The hand swings in a robot's wrist fork and carries the last reducer. Datum: the wrist centre; x forward to the tool, y along the swing axis.

The fork's inner faces lie at y = -53 and 51, and its legs reach up to 74 mm forward of the swing axis; behind, a buffer begins 67 mm from the swing axis. The swing reducer's output ends at y = -38, with a 94 mm spigot and nine M8 of class 12.9 on 48 mm, screwed from inside; peak 600 Nm. Opposite, a bearing 65 × 85 × 10 mm lies at y = 37 to 47, with a seal 78 mm outside and 4 mm wide just inside it.

The tool reducer sits at x = 90: 133 mm flange, 110 mm spigot 6 mm long, twelve M5 on 122 mm. Its shaft's bearing, 47 × 12 mm, lies at x = 42 to 54. Two 40 mm mitre gears meet at the centre and need an oil bath. A 5 mm key, laid in notches across the top of fork and hand, finds the swing's zero.

The wrist reaches 65 °C. Low weight counts. 200 a year.

Bores from three sides must meet at one centre, so I mill the hand from a solid block of 6061-T6. That is light, and needs no pattern.

The body runs from y = -50 to 47, which leaves 3 and 4 mm to the fork. Its back is rounded to 55 mm radius, 12 mm short of the buffer. In front it widens to a 133 mm disc, 12 mm thick, for the tool reducer.

A 6 mm web takes the swing reducer's screws. Nine M8 at 25 kN hold 9×25×0.15×24 = 810 Nm by friction, above the 600 Nm peak; washers spread their load.

The 85 mm bearing seat is bored 0.05 mm small. From 20 to 65 °C aluminium outgrows the steel ring by 85×11.6×10⁻⁶×45 = 0.044 mm, so a full-size ring stays tight, by 0.006 mm. But a normal ring may be 0.015 mm under size, and is then 0.009 mm loose when hot: each ring must also be bonded in with retaining compound. The seal rests on a shoulder behind it.

The 70 mm middle bore is the gear room. M8 threads above and below serve as oil filler and drain.

The model, in OpenSCAD:

```openscad
// Hand. The origin is the wrist centre, but here x runs back: the tool lies toward -x.

$fn = 192;
eps = 0.01;

// Tilt reducer
SPIGOT = 110;
BACK = 6;
REDUCER_D = 133;
OUTPUT = 94;
LENGTH = 56;
CASE_PCD = 122;
CASE_N = 12;
CASE_M = 5;
OUT_PCD = 48;
OUT_N = 9;

BACK_GAP = 0.2;  // behind each reducer, so that it seats on its screwed face only
BEARING_GRIP = 0.01;
WARM_GRIP = 0.05;
GAUGE_D = 5;
NOTCH_DEPTH = 3;
NOTCH_L = 8;
GEAR_LEG = [-94, -53];
BELT_LEG = [51, 72];
LEG_GAPS = [3, 4];  // the hand runs that far from their raw inner faces
A6_SEAT = -90;
HAND_R = 55;
HAND_Y = [GEAR_LEG[1] + LEG_GAPS[0], BELT_LEG[0] - LEG_GAPS[1]];
HAND_NECK = -78;
HAND_BEARING_X = -42;
HAND_PLUG = [-8, 0];
HAND_WEB = 6;
HAND_BORE = 70;
GEAR_PORT = 44;
HAND_SEAL_D = 78;
HAND_SEAL_Y = 32.5;
CASE_PITCH = 0.8;  // M5
CASE_TAP_DRILL = 4.2;  // M5
OUT_CLEAR = 9;  // M8

near = HAND_Y[0];
far = HAND_Y[1];
face = GEAR_LEG[0] + LENGTH;

function bolt_circle(pcd, count, start = 0) =
    [for (k = [0 : count - 1]) pcd / 2 * [cos(start + 360 * k / count), sin(start + 360 * k / count)]];

// Turn the z axis of the children onto x or y.
module along_x() { rotate([90, 0, 90]) children(); }
module along_y() { rotate([-90, 0, 0]) children(); }

module bore(d, start, end, spots = [[0, 0]]) {
    from = start - sign(end - start) * eps;
    for (spot = spots)
        translate([spot[0], spot[1], min(from, end)])
            cylinder(d = d, h = abs(end - from));
}

// Blind threads, with the tap drill three pitches deeper.
module tapped(m, drill, pitch, start, end, spots) {
    bore(m, start, end, spots);
    bore(drill, end, end + sign(end - start) * 3 * pitch, spots);
}

// A fitting bore with a lead-in chamfer.
module seat(d, mouth, floor, lead = 0.4) {
    way = sign(floor - mouth);
    rotate_extrude()
        polygon([
            [0, mouth - way * eps],
            [d / 2 + lead, mouth - way * eps],
            [d / 2 + lead, mouth],
            [d / 2, mouth + way * lead],
            [d / 2, floor],
            [0, floor]
        ]);
}

module gauge_notch(top, ends) {
    translate([0, 0, top - NOTCH_DEPTH])
        linear_extrude(NOTCH_DEPTH + 1)
            hull()
                for (end = ends)
                    translate(end) circle(d = GAUGE_D);
}

HAND_NOTCH = [[0, HAND_Y[1] - 2 * NOTCH_L], [0, HAND_Y[1]]];

module hand_side() {
    neck_fillet = 10.5;
    offset(r = -neck_fillet) offset(delta = neck_fillet)
        polygon([
            [A6_SEAT, -80], [HAND_NECK, -80], [HAND_NECK, -HAND_R], [0, -HAND_R],
            [0, HAND_R], [HAND_NECK, HAND_R], [HAND_NECK, 80], [A6_SEAT, 80]
        ]);
    circle(HAND_R);
}

module hand_body() {
    intersection() {
        along_x()
            translate([0, 0, A6_SEAT])
                cylinder(d = REDUCER_D, h = HAND_R + 1 - A6_SEAT);
        union() {
            along_y()
                translate([0, 0, near])
                    linear_extrude(far - near) hand_side();
            // The full round flange
            translate([A6_SEAT - 1, -80, -80])
                cube([HAND_NECK - A6_SEAT + 1, 160, 160]);
        }
    }
}

difference() {
    hand_body();

    along_y() {
        seat(OUTPUT, near, face);
        seat(85 - WARM_GRIP, far, far - 10);
        seat(HAND_SEAL_D, far - 10, HAND_SEAL_Y);
        bore(HAND_BORE, HAND_SEAL_Y, face + HAND_WEB);
        bore(OUT_CLEAR, face + HAND_WEB, face - eps, bolt_circle(OUT_PCD, OUT_N, 180 / OUT_N));
    }

    along_x() {
        seat(SPIGOT, A6_SEAT, A6_SEAT + BACK + BACK_GAP);
        seat(47 - BEARING_GRIP, A6_SEAT + BACK + BACK_GAP, HAND_BEARING_X);
        bore(GEAR_PORT, HAND_BEARING_X, 10 - HAND_BORE / 2);
    }

    bore(8, -HAND_R, HAND_R + eps, [HAND_PLUG]);
    gauge_notch(HAND_R, HAND_NOTCH);

    along_x()
        tapped(CASE_M, CASE_TAP_DRILL, CASE_PITCH, A6_SEAT, A6_SEAT + 14,
               bolt_circle(CASE_PCD, CASE_N, 180 / CASE_N));
}
```
